A stacker's fork carriage needs a front panel that ties its roller cheeks together and backs a hinged pallet flap. In mm: y from the centre, z above the floor when lowered.
- Heel beam below: top at z 130 out to y ±105, rising to z 175 at ±150, then level.
- Roller cheeks behind, at y ±161 to ±180, up to z 573; a cross bar behind from z 573 to 613.
- The flap's ears pass the sides at y ±291.5 and need 5 mm.
- Three flap springs, 12 diameter, press on the front at y 0 and ±200, z 222. They need seats about 7.5 deep.
- M12 sensor at y 60, z 150; junction box behind on M4 at y ±36, z 290.
- The upper rollers, at z 495, push back with 28 kN together.
- Stay below z 650.
- 200 a year.

The rollers bend the cheeks backward, so this panel works as their front flange, in tension. I cut it by laser from 12.7 mm S355 and weld it to the cheeks' front edges.

Its foot copies the heel beam's stepped top, which gives one continuous weld line. The sides stop at y ±286.5, 5 mm inside the ears, and the top is at z 621, just over the cross bar.

A window of 250 x 195 mm takes out nearly 5 kg. At its lower edge, z 350, the moment is 28 x 0.145 = 4.1 kN·m. With about 100 mm between panel and the cheeks' compressed side, the pull is 41 kN. The 323 mm of width left beside the window carries it at 10 MPa. At the foot, z 175, the pull is 90 kN and the full 573 mm carries it at 12 MPa.

The spring seats are blind pockets, 12.5 mm across and 7.35 mm deep. They hold the springs upright and leave 1.6 mm of steel behind the drill's point. The box screws have threads; the sensor has a plain hole and its own nut.

The model, in build123d:

```python
"""Carriage plate, drawn flat: x is the brief's y, y is the brief's z, and z runs back from the front face."""

import math
from build123d import *

T13 = 12.7
PITCH = {3: 0.5, 4: 0.7, 5: 0.8, 6: 1, 8: 1.25, 10: 1.5, 12: 1.75, 16: 2, 20: 2.5}
CARRIAGE_TOP = 621
HEEL_TOP = 130
HEEL_SHOULDER = [(105, HEEL_TOP), (150, 175)]  # the heel beam's top rises between these points
SHOULDER_TOP = HEEL_SHOULDER[1][1]
EAR_Y = 291.5
EAR_ROOM = 5
SPRING_Z = 222
SPRING_SINK = 7.5
SPRING_D = 12
SPRING_Y = (-200, 0, 200)
FLAP_SENSOR, JUNCTION, JUNCTION_SCREWS = (60, 150), (0, 290), [(-36, 0), (36, 0)]
X, Y, Z = Vector(1, 0, 0), Vector(0, 1, 0), Vector(0, 0, 1)
CUT = Mode.SUBTRACT
THROUGH = 2100


def aim(point, way, x_dir=None):
    """A frame at point whose z axis runs along way."""
    return Location(Plane(Vector(point), x_dir or (Y if abs(Vector(way).X) > 0.9 else X), way))


def moved(points, by):
    return [(x + by[0], y + by[1]) for x, y in points]


def both_ways(points):
    """A half outline and its mirror image in x."""
    return [*points, *((-p[0], *p[1:]) for p in reversed(points))]


def outline(points):
    """A sketch through corners (x, y), or (x, y, radius) where they are rounded."""
    spots, runs = [Vector(p[0], p[1]) for p in points], []
    for k, p in enumerate(spots):
        u, v = (spots[k - 1] - p).normalized(), (spots[(k + 1) % len(spots)] - p).normalized()
        r, half = points[k][2] if len(points[k]) > 2 else 0, math.radians(u.get_angle(v)) / 2
        runs.append([p + u * (r / math.tan(half)), p + (u + v).normalized() * (r / math.sin(half) - r), p + v * (r / math.tan(half))] if r else [p])
    edges = []
    for last, run in zip(runs[-1:] + runs, runs):
        if (run[0] - last[-1]).length > 1e-6:
            edges.append(Edge.make_line(last[-1], run[0]))
        if len(run) > 1:
            edges.append(Edge.make_three_point_arc(*run))
    face = Face(Wire(edges))
    return face if face.normal_at().Z > 0 else -face


def frame(x, y, r=0):
    """A rectangular sketch between limits."""
    return outline([(x[0], y[0], r), (x[1], y[0], r), (x[1], y[1], r), (x[0], y[1], r)])


def about(width):
    return -width / 2, width / 2


def spun(profile):
    """A half section (radius, z) to revolve about Z."""
    return Plane.XZ * outline(profile)


def holes(d, points):
    """Through holes along Z."""
    with Locations(*points):
        Hole(d / 2, THROUGH)


def blind(d, depth, *mouths, thread=True):
    """Blind holes that end in the drill's point; under a thread the core hole goes three pitches deeper."""
    core, floor = (d - PITCH[d], depth + 3 * PITCH[d]) if thread else (d, depth)
    wall = [(d / 2, -depth), (core / 2, -depth)] if thread else []
    with Locations(*mouths):
        add(Solid.revolve(spun([(0, 0), (d / 2, 0), *wall, (core / 2, -floor), (0, -floor - 0.3 * core)]), 360, Axis.Z), mode=CUT)


with BuildPart() as plate:
    extrude(outline(both_ways([*HEEL_SHOULDER, (EAR_Y - EAR_ROOM, SHOULDER_TOP), (EAR_Y - EAR_ROOM, CARRIAGE_TOP, 20)])), T13)
    extrude(frame(about(250), (350, 545), 25), T13, mode=CUT)
    holes(12.5, [FLAP_SENSOR])
    holes(4, moved(JUNCTION_SCREWS, JUNCTION))
    blind(SPRING_D + 0.5, SPRING_SINK - 0.15, *(aim((y, SPRING_Z, 0), -Z) for y in SPRING_Y), thread=False)

result = plate.part
```
